This part closes the rear of a machine's low deck, and four outside lines enter through it: mains (9 mm), a motor lead (6 mm), a sensor lead (5 mm) and an 8 mm air tube.

Positions are x from the centre, z from the floor and y forward from the deck's rear edge.
- Deck: 2 mm sheet, underside at z = 225, with 5.5 mm holes at x = ±128, y = 13 for M5 screws from above.
- Sides: upright sheets, inner faces at x = ±146.8, up to z = 192; above them the deck's own folded sides, inner faces at x = ±150.
- Below: a fixed cover, top at z = 161.
- Fittings: M16 threads with nuts 22 mm across flats, to be tightened from inside.

Any line may be tugged with 100 N. It must come off for service. 150 a year, indoors among cardboard dust.

With the screws coming down through the deck, the closing plate needs a lip under it. One fold gives that: an L in 2 mm S235, with a 26 mm lip and a face flush with the deck's rear edge.

It is 291.6 mm wide, 1 mm clear of the upright sheets on each side and 4.2 mm clear of the deck's sides above them, and stops 3 mm above the cover, so it goes in and out freely. Two M5 nuts are pressed into the lip under the deck's holes, because a loose nut could not be held there.

Four 16.5 mm holes stand in a row at z = 195, at x = −90, −50, 60 and 115. The closest pair is 40 mm apart. Nuts of 22 mm measure 25.4 mm over corners, so at least 14 mm stays free for a spanner. The fittings clamp the lines, and the sheet takes the tug.

The plate is steel and holds the mains lead even when it is off for service. Earthed through its two screws alone, it would lose its earth as soon as they came out. So an M5 × 10 stud for an earth lead is welded inside the face at x = 5 and z = 195, midway between the two middle fittings, and its thread is kept free of paint. The lead is asked of the designer of the machine's wiring: straight from the earth bar, as thick as the mains lead's earth core and long enough to stay on when the plate comes off.

CAD program (build123d, mm):

```python
"""Deck end, where it sits in the machine: x from the centre, z from the floor, y backward from the machine's front. The deck's rear edge is at y = 1346."""

from build123d import *

CLINCH = {5: (6.4, 8.7, 2), 6: (8.7, 11, 4)}  # self-clinching nuts: hole, body, height
SHEET, PLATE = 2, 3
BASE_TOP = 161
HEM_Z = BASE_TOP + PLATE  # lower edge of the sheets that stand on the base
UPSTAND_X = 149.8
SHROUD_END = 792
DECK_Y = (SHROUD_END + 1, 1346)
DECK_TOP = 227
DECK_LIP, DECK_SCREW_X = 26, 128
DUCT_Z, GLAND_HOLE, INLET_XS = 195, 16.5, {"sensor": -90, "motor": -50, "air": 60, "mains": 115}  # cables run under the deck
STUD_L, END_STUD_X = 10, 5  # M5 earth stud, midway between two glands
X = Vector(1, 0, 0)
Y = Vector(0, 1, 0)


def frame(origin, z_dir, x_dir=None):
    return Plane(origin=origin, z_dir=z_dir, x_dir=x_dir).location


def lathe_section(*corners):
    """Half section about Z through (diameter, z) corners. A third number chamfers that corner."""
    spots = [Vector(c[0] / 2, c[1]) for c in corners]
    points = []
    for k, (c, p) in enumerate(zip(corners, spots)):
        points += [p + (q - p).normalized() * c[2] for q in (spots[k - 1], spots[(k + 1) % len(spots)])] if len(c) > 2 else [p]
    return Face(Wire.make_polygon([(p.X, 0, p.Y) for p in points]))


def round_solid(*corners):
    return Solid.revolve(lathe_section(*corners), 360, Axis.Z)


def plain(d, depth, above=0.0):
    """A drilled hole, down from the origin."""
    return round_solid((0, above), (d, above), (d, -depth), (0, -depth))


def cut(tool, *places):
    with Locations(*places):
        add(tool, mode=Mode.SUBTRACT)


def folded(t, *points, plane=Plane.XY):
    """Section of a bent sheet along the corners of its middle line; the inside radius is one thickness."""
    with BuildSketch(plane, mode=Mode.PRIVATE) as sketch:
        with BuildLine():
            FilletPolyline(*points, radius=1.5 * t)
        trace(line_width=t)
    return sketch.sketch


ALONG = Plane(origin=(0, 0, 0), x_dir=Y, z_dir=X)  # sketches in y and z


def deck_screws():
    return [Pos(side * DECK_SCREW_X, DECK_Y[1] - DECK_LIP / 2, DECK_TOP) for side in (-1, 1)]


x, y, z = UPSTAND_X - PLATE - 1, DECK_Y[1] - SHEET / 2, DECK_TOP - 1.5 * SHEET
with BuildPart() as end:
    extrude(folded(SHEET, (y, HEM_Z), (y, z), (DECK_Y[1] - DECK_LIP, z), plane=ALONG), x, both=True)
    cut(plain(GLAND_HOLE, SHEET), *[frame((x, DECK_Y[1], DUCT_Z), Y) for x in INLET_XS.values()])
    cut(plain(CLINCH[5][0], 2 * SHEET), *deck_screws())
    with Locations(frame((END_STUD_X, DECK_Y[1] - SHEET, DUCT_Z), -Y)):  # earth stud, welded inside the face
        add(round_solid((0, 0), (6.5, 0), (6.5, 1), (5, 1), (5, STUD_L, 0.5), (0, STUD_L)))

result = end.part
```
